- The pivot on which a gripper's crank swings through 90°, slowly and greased.
- Datum: the face of the 2 mm aluminium plate that it stands on. The crank's near face must run 3 from there, to stay in plane with its twin.
- The crank is 2 mm sheet with an eye of 4.5 H7; sheet, washer and this part may scatter by 0.16 together.
- An M3 screw, a 7 mm washer and a lock nut clamp the pivot. The crank must still turn freely when the nut is tight.
- Radial load up to 115 N at the crank, when one finger is blocked at the middle of its grip by a thing up to 50 wide.
- 4,500 a year.

If the nut clamped the crank, it would bind. So a bush takes the clamping force and the crank turns round it.

The journal is 2.2 long for a 2 mm sheet. The 0.2 of float outlasts the scatter of 0.16. It is 4.46 across, for 0.04 of play in the eye, and the pressure is 115 / (4.46 x 2) = 13 MPa, which greased brass bears at so slow a swing.

A flange 3 high sets the crank's plane and replaces a loose spacer. It is 7 across: the load acts about 4.1 above the plate, so the screw must hold 115 x 4.1 / 3.5 = 135 N to keep the bush from tipping.

The 3.2 bore clears the M3 screw. All of it is turned from C360 bar in line, with a 0.1 chamfer to lead into the eye.

The part in build123d (millimetres):

```python
"""Crank bush."""

from functools import cache
from build123d import *

T = 2
PIVOT_HOLE = 4.5
PIVOT_PLAY = 0.04
PIVOT_FLOAT = 0.2
BUSH_D, BUSH_L = PIVOT_HOLE - PIVOT_PLAY, T + PIVOT_FLOAT
BUSH_BORE = 3.2
BUSH_FLANGE = 7
BUSH_EDGE = 0.1
CRANK_DROP = 3
UP = (Align.CENTER, Align.CENTER, Align.MIN)
CUT = Mode.SUBTRACT


def pivot_bush(flange):
    with BuildPart() as bush:
        Cylinder(BUSH_FLANGE / 2, flange, align=UP)
        Cylinder(BUSH_D / 2, flange + BUSH_L, align=UP)
        chamfer(bush.edges().group_by(Axis.Z)[-1], BUSH_EDGE)
        Cylinder(BUSH_BORE / 2, flange + BUSH_L, align=UP, mode=CUT)
    return bush.part


@cache
def make_crank_bush():
    return pivot_bush(CRANK_DROP)


result = make_crank_bush()
```
